All the thrust of a ball screw axis, 2,080 N at peak, goes into this block through a bearing pair 28 mm outside and 16 long, on an axis 37 above the bed. With x from the carriage-side face, the pair lies from x 2 to 18; a 17 mm spacer turns with the screw beyond it, and the grease must stay in. A retainer closes the pair with four M4 at 45 degrees on a 38 circle. Beside it, buffers on M4 studs at y ±35, height 49, pass on up to 7 kN. The far face, at x 22, takes an end plate 10 thick and, through it, a belt housing: M5 at y ±27, heights 25 and 58, and 5 mm dowels at y ±27, height 41.5. The feet stand at height 16 (M6 at x 8, y ±37 and ±49; 4 mm dowels at x 16, y ±43), clear of ribs at y 28 to 31.5, 18.5 high, and of a sensor harness that runs between them, up to height 17. A roof rests at height 66, M4 at x 14, y ±35. 600 a year.

Bearing seat, shoulder and retainer face must be square to each other, so I mill the block from solid 6061-T6 and cut these three in one set-up from the carriage's side.

The 28 mm seat is 18 deep and ends at a shoulder with a 23 mm opening, which touches only the outer ring. Behind it the last 3 mm narrow to 17.5 mm. Round the 17 mm spacer that leaves a gap of 0.25 mm, a seal without friction that keeps the grease in.

In a crash the force acts 33 mm above the foot, and the M6 screws lie 14 mm from the tipping edge: 7 × 33 / 14 / 4 = 4.1 kN each, within a normal preload. Their threads are 12 mm deep. The housing's M5 threads are 10 deep, and its dowels are pressed in here. An arch 64 mm wide and up to height 19 clears the ribs and the harness.

CAD program (CadQuery, mm):

```python
"""Bearing block."""

import math
import cadquery as cq

TAP_DRILL = {3: 2.5, 4: 3.3, 5: 4.2, 6: 5}
DRILL_PAST = 3  # a tap drill goes so far past the thread
REAM_STOCK, REAM_PAST = 0.2, 1  # the drill before a reamer is so much smaller, and goes so far past it
LEAD_IN = 0.5  # chamfer at bores and spigots
BEARING_BLOCK_T = 22
AXIS_Z = 37  # screw and motor shaft
SEAT_Z = 16  # the feet stand at this height
END_THREAD = 9
PAD_Z = 66
COVER_SCREW_Y, COVER_SCREW_END = 35, 8
SHOULDER_Y, SHOULDER_Z = 57, 51
NECK_Y = 50
OUTER_R = 2
LAND_Y, LAND_STEP = 39, 4.5  # lands under the cover
ARCH_Y, ARCH_Z = 32, 19  # clears the ribs and the sensor harness
BLOCK_SCREW_Y, BLOCK_SCREW_IN = (37, 49), 3  # four M6 from below, so far from a block's middle toward the carriage
FOOT_THREAD = 12
BLOCK_DOWEL_Y, BLOCK_DOWEL_OUT = 43, 5  # so far from the middle the other way
BLOCK_DOWEL, BLOCK_DOWEL_DEEP = (4, 12), 7  # ISO 2338
DOWEL_PRESS, DOWEL_SLIP = 0.02, 0.02  # a dowel's hole in the piece that keeps it, and in the one that comes off
BUFFER_Y, BUFFER_Z = 35, 49
BLOCK_THREAD = 10
FIXED_BEARING = (12, 28, 8, 17.1)  # 7001: bore, outside, width, over the inner ring
ABUTMENT_D = 23  # inside the shoulders of the outer rings
SEAL_BORE, SEAL_L = 17.5, 3  # a gap seal round the spacer on each side keeps the pair's grease in; its length in the block
RETAINER_CIRCLE, RETAINER_THREAD = 38, 10.5
BEARING_SEAT = 18
HOUSING_SCREWS = [(side * 27, z) for side in (-1, 1) for z in (25, 58)]
HOUSING_DOWELS, HOUSING_DOWEL, HOUSING_DOWEL_DEEP = [(side * 27, 41.5) for side in (-1, 1)], (5, 20), 5  # ISO 2338
FOOT_SCREWS = [(BEARING_BLOCK_T / 2 - BLOCK_SCREW_IN, side * y) for side in (-1, 1) for y in BLOCK_SCREW_Y]
FOOT_DOWELS = [(BEARING_BLOCK_T / 2 + BLOCK_DOWEL_OUT, side * BLOCK_DOWEL_Y) for side in (-1, 1)]
COVER_SCREWS = [(BEARING_BLOCK_T - COVER_SCREW_END, side * COVER_SCREW_Y) for side in (-1, 1)]
BUFFERS = [(side * BUFFER_Y, BUFFER_Z) for side in (-1, 1)]

# the block's faces, each looking out of the material
FORWARD = cq.Workplane("YZ", origin=(BEARING_BLOCK_T, 0, 0))  # toward the belt housing
BACKWARD = cq.Workplane(cq.Plane(origin=(0, 0, 0), xDir=(0, -1, 0), normal=(-1, 0, 0)))
DOWNWARD = cq.Workplane(cq.Plane(origin=(0, 0, SEAT_Z), xDir=(1, 0, 0), normal=(0, 0, -1)))
UPWARD = cq.Workplane("XY", origin=(0, 0, PAD_Z))


def diagonals(circle, y=0, z=0):
    """Four places at 45 degrees on a bolt circle."""
    half = circle / 2 * math.cos(math.radians(45))
    return [(y + u * half, z + v * half) for u, v in ((1, 1), (-1, 1), (-1, -1), (1, -1))]


def both_sides(half):
    """The corners of a symmetric outline, from those of its +y half, counted from the bottom up."""
    return [*half, *[(-y, z) for y, z in reversed(half)]]


def tapped_holes(body, face, places, m, deep):
    """Blind threads, and their tap drill's holes beyond them."""
    return (
        body.copyWorkplane(face)
        .pushPoints(places)
        .cboreHole(TAP_DRILL[m], m, deep, deep + DRILL_PAST)
    )


def reamed_holes(body, face, places, d, deep):
    """Blind dowel holes with their lead-in, and their drill's holes beyond them."""
    return (
        body.copyWorkplane(face)
        .pushPoints(places)
        .cskHole(d, d + 2 * LEAD_IN, 90, deep)
        .pushPoints(places)
        .hole(round(d) - REAM_STOCK, deep + REAM_PAST)
    )


# The block's outline with its arch
steps = [(SHOULDER_Y, SHOULDER_Z), (NECK_Y, SHOULDER_Z), (NECK_Y, PAD_Z - LAND_STEP), (LAND_Y, PAD_Z - LAND_STEP), (LAND_Y, PAD_Z)]
block = (
    cq.Workplane("YZ")
    .polyline(both_sides([(ARCH_Y, ARCH_Z), (ARCH_Y, SEAT_Z), (SHOULDER_Y, SEAT_Z), *steps]))
    .close()
    .extrude(BEARING_BLOCK_T)
    .edges("|X")
    .edges("<Y or >Y")
    .fillet(OUTER_R)
)

# The holes from above and below
block = tapped_holes(block, DOWNWARD, FOOT_SCREWS, 6, FOOT_THREAD)
block = reamed_holes(block, DOWNWARD, FOOT_DOWELS, BLOCK_DOWEL[0] + DOWEL_SLIP, BLOCK_DOWEL_DEEP)
block = tapped_holes(block, UPWARD, COVER_SCREWS, 4, END_THREAD)

block = (
    block.copyWorkplane(BACKWARD)
    .pushPoints([(0, AXIS_Z)])
    .cskHole(FIXED_BEARING[1], FIXED_BEARING[1] + 2 * LEAD_IN, 90, BEARING_SEAT)  # H7 for the 7001 pair
    .pushPoints([(0, AXIS_Z)])
    .hole(ABUTMENT_D, BEARING_BLOCK_T - SEAL_L)
    .copyWorkplane(FORWARD)
    .pushPoints([(0, AXIS_Z)])
    .cskHole(SEAL_BORE, SEAL_BORE + 2 * LEAD_IN, 90, SEAL_L)
)
block = tapped_holes(block, BACKWARD, diagonals(RETAINER_CIRCLE, z=AXIS_Z), 4, RETAINER_THREAD)
block = tapped_holes(block, BACKWARD, BUFFERS, 4, BLOCK_THREAD)
block = tapped_holes(block, FORWARD, HOUSING_SCREWS, 5, BLOCK_THREAD)
block = reamed_holes(block, FORWARD, HOUSING_DOWELS, HOUSING_DOWEL[0] - DOWEL_PRESS, HOUSING_DOWEL_DEEP)

result = block
```
